Customers reach their shopping through a door that covers part of a robot's side and runs over on to its roof. This part is its outer skin. Widths are from the centre line, heights from the ground, lengths from the front panel.

- Body faces: side 255 mm out, roof 935 mm high, joined by a 25 mm radius.
- The hole in the body: front edge at 199 mm, or 200 mm from 796 mm high upward, rear at 748 mm, sill at 587 mm high, roof edge 67 mm out.
- Two metal ribs with the hinges are bonded inside, at 204.5–214.5 and 733.5–743.5 mm.
- Also bonded inside: a 20 mm square aluminium tube that joins the feet of the ribs, 597–617 mm high, and a lining on a frame 20 mm deep. The lining closes the skin to a box from 280 to 668 mm back, and from 662 mm high up the side and over the roof to 104 mm out.
- Handle: its body, 131 × 29 mm, passes through the side at 474 mm back and 717 mm high.
- Keypad: its body, 65 mm across the roof and 93 mm along it, sits 172 mm out and 474 mm back.
- The ribs take the pull. Temperature may change by 40 K; sun and rain. 40 a year.

The ribs carry the load, and the tube and the lining stiffen the skin between them. A 3 mm sheet alone would bow under a pull on the handle, which sits 260 mm from either rib. With these bonded on, the skin needs only to keep its shape and weather well. I use 3 mm ASA sheet, coloured through, bent hot once at the roof's edge with the body's 25 mm radius. It weighs about 0.9 kg: 514 × 540 × 3 mm at 1.07 g/cm³.

It runs from 204 to 744 mm, which covers both ribs by 0.5 mm. The gaps to the body are 5 mm at the sill and the lower front, and 4 mm elsewhere. ASA grows about 0.1 mm per metre and kelvin, so 540 mm changes by some 2 mm over 40 K, and the gaps stay open.

The windows are 132 × 30 mm for the handle and 66 × 94 mm for the keypad, 0.5 mm clear all round. Their 4 mm corner radii keep cracks from starting. The two lower corners are rounded by 5 mm, because people pass close to them.

The model, in CadQuery:

```python
"""Door skin."""

import cadquery as cq

HALF_W = 255
SKIN = 3
ROOF_Z = 935
ROOF_R = 25
DOOR_Y = (204, 744)
DOOR_Z = 592
DOOR_MID = sum(DOOR_Y) / 2
HANDLE, HANDLE_Z = (140, 38), 717
KEYPAD, KEYPAD_X = (76, 104), 172
DOOR_EDGE_X = 71
INSIDE_X = HALF_W - SKIN


def span(ends):
    return ends[1] - ends[0]


# From the lower edge of the door up its side and over the roof, and back inside.
skin = (
    cq.Workplane("XZ", origin=(0, DOOR_Y[0], 0))
    .moveTo(HALF_W, DOOR_Z)
    .lineTo(HALF_W, ROOF_Z - ROOF_R)
    .tangentArcPoint((HALF_W - ROOF_R, ROOF_Z), relative=False)
    .lineTo(DOOR_EDGE_X, ROOF_Z)
    .lineTo(DOOR_EDGE_X, ROOF_Z - SKIN)
    .lineTo(HALF_W - ROOF_R, ROOF_Z - SKIN)
    .tangentArcPoint((INSIDE_X, ROOF_Z - ROOF_R), relative=False)
    .lineTo(INSIDE_X, DOOR_Z)
    .close()
    .extrude(-span(DOOR_Y))
    .faces("<Z")
    .edges("|X")
    .fillet(5)
)

handle_opening = (
    cq.Workplane("YZ", origin=(INSIDE_X, DOOR_MID, HANDLE_Z))
    .rect(HANDLE[0] - 8, HANDLE[1] - 8)
    .extrude(SKIN)
    .edges("|X")
    .fillet(4)
)

keypad_opening = (
    cq.Workplane("XY", origin=(KEYPAD_X, DOOR_MID, ROOF_Z))
    .rect(KEYPAD[0] - 10, KEYPAD[1] - 10)
    .extrude(-SKIN)
    .edges("|Z")
    .fillet(4)
)

result = skin.cut(handle_opening).cut(keypad_opening)
```
